The open top of an upright guide sleeve needs stiffening. A column slides in it on plastic pads and leans on them when the load above is off to one side.

The sleeve is a hollow section, 300 mm across the machine and 200 mm lengthwise, with 12 mm walls and an outside corner radius of 18 mm. The worst lean presses about 83 kN outward on one 200 mm wide wall, through two pads centred 31 mm either side of its middle and 60 mm below the rim. The pads' screws have their heads on the outside of the walls, the nearest 30 mm below the rim.

Nothing may rise above the rim. On the right a moving arm passes 176 mm from the sleeve's centre. Dust and water are normal. Quantity: six a year, one per machine.

Left alone, the rim would bulge. If the wall shares the load over some 200 mm of its height, I estimate about 360 MPa of bending in it, which is too much for S355. A band round the rim adds a section 25 mm high and, with the wall, 32 mm deep. Welded into one with those 200 mm of wall, it raises the section modulus from 4800 to about 6500 mm³, a good third. The stress falls to about 265 MPa, under the 345 MPa at which S355 plate of 25 mm yields.

So the part is a closed ring of 25 mm S355 plate, 340 × 230 mm outside with 20 mm corners. It stands out 20 mm from the loaded walls. That leaves 6 mm to the moving arm, so it cannot be wider. On the other two walls it stands out 15 mm.

The opening follows the sleeve's outline with 0.2 mm to spare, and the fitter dresses it until it slips on. It is cut in one piece, bevelled, set flush with the rim, welded and painted.

The weld has to carry about 1.8 kN per mm near the corners of the loaded wall, and a square upper edge in the opening would leave no room for it below the rim. So that edge has a bevel of 10 mm at 45° all round, which is filled and ground flush. On its 10 mm of throat the shear is about 180 MPa, and the ring's plate yields in shear at about 200 MPa. Under the ring, a 3 mm fillet keeps water out and clears the heads of the pads' screws.

The model, in build123d:

```python
"""Guide collar. x runs across the machine; the underside is on z = 0, and the sleeve's rim on z = 25."""

from collections import namedtuple
from build123d import *

WELD_GAP = 0.2  # the fitter dresses a cut hole until its partner enters
LEAD_IN = 1
Section = namedtuple("Section", "w h wall")
CORNER = 1.5  # outside radius, in walls
GUIDE = Section(300, 200, 12)
GUIDE_COLLAR = (340, 230)
FLANGE_T = 25
WELD_BEVEL = 10  # at 45 degrees; the weld fills it and is ground flush with the rim
DOWN = (Align.CENTER, Align.CENTER, Align.MAX)


def oblong(w, h, radius=0, at=(0, 0)):
    with BuildSketch() as sketch:
        with Locations(at):
            RectangleRounded(w, h, radius) if radius else Rectangle(w, h)
    return sketch.sketch


def plate(shape, thickness, holes=(), cuts=(), bore=0, drilled=()):
    """A cut plate on z = 0. holes: (x, y, d), right through; bore: a machined seat at the origin, with its lead-in; drilled: (place, d, depth) from a face."""
    with BuildPart() as part:
        with BuildSketch():
            add(shape)
            for cut in cuts:
                add(cut, mode=Mode.SUBTRACT)
            for d in {h[2] for h in holes}:
                with Locations([h[:2] for h in holes if h[2] == d]):
                    Circle(d / 2, mode=Mode.SUBTRACT)
        extrude(amount=thickness)
        if bore:
            with Locations((0, 0, thickness)):
                CounterSinkHole(bore / 2, bore / 2 + LEAD_IN, counter_sink_angle=90)
        for place, d, depth in drilled:
            with Locations(place):
                Cylinder(d / 2, depth, align=DOWN, mode=Mode.SUBTRACT)
    return part.part


def collar(section, w, h):
    """The opening's upper edge is bevelled for the weld."""
    with BuildPart() as part:
        add(plate(oblong(w, h, 20), FLANGE_T, cuts=[oblong(section.w + WELD_GAP, section.h + WELD_GAP, CORNER * section.wall)]))
        chamfer(part.faces().sort_by(Axis.Z)[-1].inner_wires()[0].edges(), WELD_BEVEL)
    return part.part


result = collar(GUIDE, *GUIDE_COLLAR)
```
